A robot column that turns more than 360° needs a stop lever that swings 32° to either side before it blocks. The lever turns on a fixed 36 mm journal, 26.5 mm long between a boss and a head, 422 mm from the column's axis. A dog on the column, reaching out to 314 mm from that axis and lying 9 to 29 mm above the boss, pushes it with up to 49 kN against one of two 50 mm buffers, centred 120 mm from the pivot, whose faces lie 22 mm off the lever's centre line at the end of its swing; 50 a year, in a dry covered space.

The lever must stay in the dog's path even when it rests on a buffer. With its round end centred 143 mm from the pivot, the tip then lies 288 mm from the column's axis, so the dog overlaps it by 26 mm.

A flat profile does the whole job, so it is laser-cut from 25 mm S355 plate. That leaves 1.5 mm of play under the head, and the dog meets 16 mm of its height. The arm is 44 mm wide, to touch the buffers at 32°.

About 37 kN of the push acts across the arm, 23 mm beyond the buffer's middle: 37,000 x 23 / (25 x 44² / 6) = 105 MPa. Pull along the arm adds 29 MPa, well below the 345 MPa at which S355 of this thickness yields. The 64 mm hub leaves almost 14 mm of metal round a 36.5 mm hole, whose play suits a pivot that seldom moves.

The part in CadQuery (millimetres):

```python
"""Stop pawl."""

import cadquery as cq

PRESS = 0.03
PAWL_L = 143
PAWL_W = 44
PAWL_T = 25
PAWL_HUB_D = 64
PAWL_PIN_D = 30
PAWL_PIN = ((-45, (PAWL_PIN_D + PRESS, 0), (36, PAWL_T + 1.5), (48, PAWL_T + 8)), None)  # its head clears the thickest plate


def make_stop_pawl():
    return (
        cq.Workplane("XY")
        .circle(PAWL_HUB_D / 2)
        .extrude(PAWL_T)
        .union(
            cq.Workplane("XY")
            .center(PAWL_L / 2, 0)
            .slot2D(PAWL_L + PAWL_W, PAWL_W)
            .extrude(PAWL_T)
        )
        .faces(">Z")
        .workplane(origin=(0, 0, 0))
        .hole(PAWL_PIN[0][2][0] + 2 * 0.25)
    )


result = make_stop_pawl()
```
